On a cantilevered test machine a vertical plate stands on a horizontal one and carries a beam on its front. The beam's weight, and people leaning on it, tip the vertical plate forward. Two of these parts stiffen the corner behind it, 25 mm to each side of the middle.

- The horizontal plate reaches 66 mm behind the vertical one. From below, it has 5.5 mm holes at 18 and 42 mm from the corner.
- The vertical plate is 152 mm high. From its front, it has 5.5 mm holes at 30 and 85 mm above the corner.
- The beam's screws are tightened from behind, at the middle and 50 mm to each side. Their 8.5 mm heads and a key need free access.
- The moment is 15 N m, shared by the pair.
- The corner must stay square.
- 240 a year.

What matters here is a true right angle and length along both plates; strength hardly counts. Half of 15 N m at the upper screw, 85 mm up, pulls with only 88 N.

I mill the part from 12 mm 6061 plate, so that both legs are machined square to each other, and anodise it. A bent bracket would flex at its bend, just where stiffness is wanted.

The legs are 60 mm along the foot and 120 mm up the back, inside the 66 and 152 mm available. The outer corner is cut off at a slope, with a 12 mm land left at each end.

All four screws come through the plates into M5 threads in the edges. These are 13 mm deep, and the foot and back holes don't meet. The 12 mm thickness leaves 3.5 mm beside each thread, and almost 15 mm between the gusset and the middle beam screw's head.

The model, in CadQuery:

```python
"""Gusset."""

import cadquery as cq

PITCH = {3: 0.5, 4: 0.7, 5: 0.8, 6: 1, 8: 1, 10: 1.25, 12: 1.75}  # M8 and M10 are fine threads
RUN_OUT = 3  # pitches of drilled hole under a blind thread
THREAD_DEEP = {3: 8, 4: 11, 5: 13, 6: 13}  # of blind threads, unless the piece is too thin
PLATE_T = 12
GUSSET = (60, 120)
GUSSET_LAND = 12
GUSSET_FOOT_SCREWS, GUSSET_BACK_SCREWS = (18, 42), (30, 85)


def tapped(body, plane, points, d, depth=None):
    """Blind threads, with the tap drill's run-out under them."""
    depth = depth or THREAD_DEEP[d]
    return (
        body.copyWorkplane(cq.Workplane(plane))
        .pushPoints(points)
        .cboreHole(d - PITCH[d], d, depth, depth + RUN_OUT * PITCH[d])
    )


GUSSET_OUTLINE = [(0, 0), (GUSSET[0], 0), (GUSSET[0], GUSSET_LAND), (GUSSET_LAND, GUSSET[1]), (0, GUSSET[1])]

gusset = cq.Workplane("YZ").polyline(GUSSET_OUTLINE).close().extrude(PLATE_T / 2, both=True)
gusset = tapped(gusset, "YX", [(y, 0) for y in GUSSET_FOOT_SCREWS], 5)
gusset = tapped(gusset, "XZ", [(0, z) for z in GUSSET_BACK_SCREWS], 5)

result = gusset
```
